- Job: insulate the end of a wound stator and shape its nine coils. One sits at each end, so 40,000 a year.
- Datum: the stator's toothed face, z = 0, outward positive.
- Stator: bore 38; nine teeth 7 wide; slots from radius 20.7 to 27.25 with 2.4 mouths. Slot liners 0.5 thick stand 3 out of it.
- Coils: 61 turns of 0.4 wire round each tooth, laid by a needle; their heads build up 3.6 high.
- At one end only, 18 wire pins of 0.8, knurled at the foot, stand 20.2 out along each tooth and 2.3 either side of its centreline. A round board, 56 across, rests with its underside at z = 10.5.
- Around it is an earthed casting, 57.2 bore at its narrowest down to z = 10.5. Wire to earth: 3 mm.
- Winding to 155 °C, 600 V link, later soaked in resin.

The part must stay stiff under wire tension at 155 °C and fill thin walls, so it is moulded in PPS with 40 % glass. Everything rises from a flat underside, so the tool opens straight, without slides.

A 1.2 mm plate copies the teeth and slots and slips over the liners' ends. Its 38.4 bore stays behind the stator's. Over each tooth a saddle lifts the wire to 3.8, above the liners, and its 0.8 radius spares the enamel. The saddle is cored from below to keep its roof at 1.2. Inside it, a cheek rises to 8.2, just over the coil head at 7.4.

The outer wall is 57 across and 10.5 high. It parts the coils from the casting and carries the board on its rim.

The cheeks have 18 blind holes, 0.71 across and 2.5 deep, which grip the pins. The other end leaves them empty, so one tool serves both.

The part in CadQuery (millimetres):

```python
"""Coil former. An end plate of the stator's shape; a wall shuts the winding head off from the earthed casting and carries the round board."""

import math
import cadquery as cq

DRAFT = 1
TEETH = 9
STATOR_BORE, TOOTH_W, SHOE_BACK, SLOT_D, SLOT_MOUTH, SLOT_R = 38, 7, 20.7, 54.5, 2.4, 0.5
LINER_OVER = 3
FORMER_D, FORMER_BORE, FORMER_T, FORMER_DRAFT = 57, 38.4, 1.2, 0.7
WALL_T, WALL_H, CHEEK_BACK, CHEEK_H, SADDLE_H = 1.2, 10.5, 21.4, 8.2, 3.8
TERMINAL_AT = (20.2, 2.3)
TERMINAL_D = 0.8
TERMINAL_TIGHT = 0.09
TERMINAL_DEPTH = 2.5
TOOTH_STEP = 360 / TEETH


def tan(degrees):
    return math.tan(math.radians(degrees))


def turned(point, degrees):
    a = math.radians(degrees)
    return (point[0] * math.cos(a) - point[1] * math.sin(a), point[0] * math.sin(a) + point[1] * math.cos(a))


TERMINALS = [turned((TERMINAL_AT[0], side * TERMINAL_AT[1]), k * TOOTH_STEP) for k in range(TEETH) for side in (1, -1)]


def revolved(*points):
    """A section through (radius, z) points, revolved about Z."""
    return cq.Workplane("XZ").polyline(points).close().revolve(360, (0, 0, 0), (0, 1, 0))


def cone(r, start, end, draft):
    """A cone on Z that has radius r at start and widens by its draft toward end."""
    return revolved((0, start), (r, start), (r + abs(end - start) * tan(draft), end), (0, end))


def around(body, start=0):
    """The body repeated about Z, once for each tooth."""
    turns = [cq.Location((0, 0, 0), (0, 0, 1), start + k * TOOTH_STEP) for k in range(TEETH)]
    return cq.Workplane().newObject([body.val().moved(turn) for turn in turns])


def flank(x, inset=0):
    """Where a line across the slot at x meets the tooth's flank, or a face so far inside it."""
    return (x, (TOOTH_W / 2 + inset) / math.cos(math.radians(TOOTH_STEP / 2)) - x * tan(TOOTH_STEP / 2))


def slot_walls():
    """Half of the slot that lies on +X, from the back of the shoe to the middle of its floor."""
    side, floor = TOOTH_W / 2, SLOT_D / 2
    root = turned((math.sqrt(floor ** 2 - side ** 2), side), -TOOTH_STEP / 2)
    return [flank(SHOE_BACK), root, (floor, 0)]


def slot_corners():
    return [(STATOR_BORE / 2 - 1, -SLOT_MOUTH / 2), (SHOE_BACK, -SLOT_MOUTH / 2), *slot_walls()]


def mirrored(half):
    return [*half, *((x, -y) for x, y in half[::-1] if y)]


def slots():
    corners = mirrored(slot_corners())
    profile = cq.Sketch().polygon([*corners, corners[0]]).vertices("not <X").fillet(SLOT_R)
    return around(cq.Workplane().placeSketch(profile).extrude(FORMER_T), TOOTH_STEP / 2)


def saddle_cores():
    profile = cq.Sketch().rect(SLOT_D / 2 - CHEEK_BACK - 1, TOOTH_W - 2 * FORMER_T).vertices().fillet(0.6)
    core = (
        cq.Workplane(origin=((CHEEK_BACK + SLOT_D / 2) / 2, 0, 0))
        .placeSketch(profile)
        .extrude(SADDLE_H - FORMER_T, taper=DRAFT)
    )
    return around(core)


rim, lean, inset = FORMER_D / 2, WALL_H * tan(FORMER_DRAFT), 0.2
shoe = [(STATOR_BORE / 2 - 1, -SLOT_MOUTH / 2 - inset), (SHOE_BACK - inset, -SLOT_MOUTH / 2 - inset), flank(SHOE_BACK - inset, -inset)]

plate = cq.Workplane().circle(rim - WALL_T / 2).circle(FORMER_BORE / 2).extrude(FORMER_T).cut(slots())
wall = revolved((rim - WALL_T, 0), (rim, 0), (rim - lean, WALL_H), (rim - WALL_T + lean, WALL_H))

# a cheek over the shoe, and a saddle that the wire bends over
cheek = (
    cq.Workplane(origin=(0, 0, FORMER_T))
    .polyline(mirrored([*(turned(p, TOOTH_STEP / 2) for p in shoe), (CHEEK_BACK, TOOTH_W / 2 - inset)])[::-1])
    .close()
    .extrude(CHEEK_H - FORMER_T, taper=FORMER_DRAFT)
    .cut(cone(FORMER_BORE / 2, FORMER_T, CHEEK_H, FORMER_DRAFT))
)
saddle_top = TOOTH_W / 2 - (SADDLE_H - FORMER_T) * tan(DRAFT)
saddle = (
    cq.Workplane("YZ", origin=(CHEEK_BACK - inset, 0, 0))
    .polyline([(-TOOTH_W / 2, FORMER_T), (TOOTH_W / 2, FORMER_T), (saddle_top, SADDLE_H), (-saddle_top, SADDLE_H)])
    .close()
    .extrude(rim - WALL_T / 2 - CHEEK_BACK)
    .edges("|X and >Z")
    .fillet(SADDLE_H - LINER_OVER)
)
bobbin = cheek.union(saddle)

terminal_holes = (
    cq.Workplane(origin=(0, 0, CHEEK_H))
    .pushPoints(TERMINALS)
    .circle((TERMINAL_D - TERMINAL_TIGHT) / 2)
    .extrude(-TERMINAL_DEPTH)
)

former = plate.union(wall).union(around(bobbin)).cut(saddle_cores()).cut(terminal_holes)

result = former
```
